The right-hand door of a floor-standing machine's cabinet closes an opening 682 mm wide and 590 high. Measure from the opening's lower left corner, seen from the front, and back from the frame's front face.

It turns on two upright 6 mm pins, at top and bottom, at x = 661.5 and 10 mm back, and opens 135° to the front. A 2.5 mm spacer on the lower pin carries it. Closed, it rests on a stop 20 mm back, at x = 0 to 16, and mustn't stand proud of the frame, whose square tubes have corners rounded to 4 mm. A cam lock, 19 mm across with two flats 16 apart, goes at x = 53 and height 295. An earth wire with an M4 ring ends at the lower edge, 50 mm from the pin.

It will be rented out and slammed. 150 a year.

One sheet does it: 1.2 mm DC01, laser cut, flanged on four sides and powder coated. The flanges make it stiff and also hold the hinge pins, so no hinge leaves are needed. At 677 x 585 it has 2.5 mm of gap all round and weighs about 4 kg.

The flanges are 19 deep. With the back edge on the stop, the face lies 1 mm inside the frame. The 6.3 mm pin holes are 18 mm in from the edge and 9 behind the face. As the door turns, its rounded front corner sweeps 19.3 mm from the pin, and the post is 20.5 away. It is tightest wide open: at 135° the face has under 0.1 mm left to the post's rounded corner, less than the paint takes up, so the post is what stops it there.

The corners stay open, which saves welding and grinding. The lock's hole has flats, so the barrel can't turn with the key. A 4 mm hole in the lower flange takes a pressed earth stud and is kept free of paint.

The part in build123d (millimetres):

```python
"""Right door. The origin is the middle of its front face; x runs to the right, y down and z back into the cabinet."""

from build123d import *

BACK = (0, 1, 0)
FRONT = (0, -1, 0)
CUT = Mode.SUBTRACT


def pair(half, middle=0):
    return (middle - half, middle + half)


WIDTH = 1280
TUBE = 40
FRAME_Z0, FRAME_Z1 = 85, 755
OPENING_H = FRAME_Z1 - FRAME_Z0 - 2 * TUBE
DOOR_POST_X = 538
DOOR_T = 1.2
DOOR_DEPTH = 19
DOOR_GAP = 2.5
DOOR_H = OPENING_H - 2 * DOOR_GAP
DOOR_W = (DOOR_POST_X - 1.5 * TUBE - 2 * DOOR_GAP, WIDTH - DOOR_POST_X - 1.5 * TUBE - 2 * DOOR_GAP)
DOOR_STUD = (50, 11)
PIVOT_IN = 18
PIVOT_Y = 9
PIVOT_X = (TUBE + DOOR_GAP + PIVOT_IN, WIDTH - TUBE - DOOR_GAP - PIVOT_IN)
LOCK_X, LOCK_D, LOCK_FLATS = pair(73, DOOR_POST_X), 19, 16


def seats(points, out, sink=0):
    """A place at each point, sunk into the work, with its z axis along out."""
    return [Plane(Vector(p) - Vector(out) * sink, z_dir=out).location for p in points]


def holes(points, out, d, depth):
    with Locations(*seats(points, out)):
        Cylinder(d / 2, depth, align=(Align.CENTER, Align.CENTER, Align.MAX), mode=CUT)


def folded(corners, t, plane, span):
    """Sheet bent at a radius of one thickness. corners: its outer face, turning left; span: along the plane's normal."""
    outer = [Vector(c) for c in corners]
    normals = [(b - a).normalized().rotate(Axis.Z, 90) for a, b in zip(outer, outer[1:])]
    mitres = [normals[0], *[(a + b) / (1 + a.dot(b)) for a, b in zip(normals, normals[1:])], normals[-1]]
    inner, centres = [p + m * t for p, m in zip(outer, mitres)], [p + m * 2 * t for p, m in zip(outer, mitres)][1:-1]
    with BuildSketch(plane.offset(span[0]), mode=Mode.PRIVATE) as section:
        with BuildLine():
            for points, radius in ((outer, 2 * t), (inner, t)):
                start = points[0]
                for centre, before, after in zip(centres, normals, normals[1:]):
                    Line(start, centre - before * radius)
                    RadiusArc(centre - before * radius, start := centre - after * radius, -radius)
                Line(start, points[-1])
            Line(outer[0], inner[0])
            Line(outer[-1], inner[-1])
        make_face()
    extrude(section.sketch, span[1] - span[0], dir=plane.z_dir)


def pan(w, h, depth, t):
    """A tray with four flanges and open corners: its face lies on z = 0, the flanges rise."""
    relief = 2 * t + 0.3
    folded([(-w / 2, depth), (-w / 2, 0), (w / 2, 0), (w / 2, depth)], t, Plane.XZ, pair(h / 2 - relief))
    folded([(-h / 2, depth), (-h / 2, 0), (h / 2, 0), (h / 2, depth)], t, Plane.YZ, pair(w / 2 - relief))


def door_stud(k):
    return ((2 * k - 1) * (DOOR_W[k] / 2 - PIVOT_IN - DOOR_STUD[0]), DOOR_H / 2, DOOR_STUD[1])


k = 1

hand = 2 * k - 1
pivot = hand * (DOOR_W[k] / 2 - PIVOT_IN)
with BuildPart() as piece:
    pan(DOOR_W[k], DOOR_H, DOOR_DEPTH, DOOR_T)
    holes([(pivot, DOOR_H / 2, PIVOT_Y)], BACK, 6.3, DOOR_T)
    holes([(pivot, -DOOR_H / 2, PIVOT_Y)], FRONT, 6.3, DOOR_T)
    holes([door_stud(k)], BACK, 4, DOOR_T)  # earth stud, kept free of paint
    with BuildSketch():
        with Locations((LOCK_X[k] - PIVOT_X[k] + pivot, 0)):
            Circle(LOCK_D / 2 + 0.15)
            Rectangle(LOCK_FLATS + 0.3, 30, mode=Mode.INTERSECT)
    extrude(amount=DOOR_T, mode=CUT)

result = piece.part
```
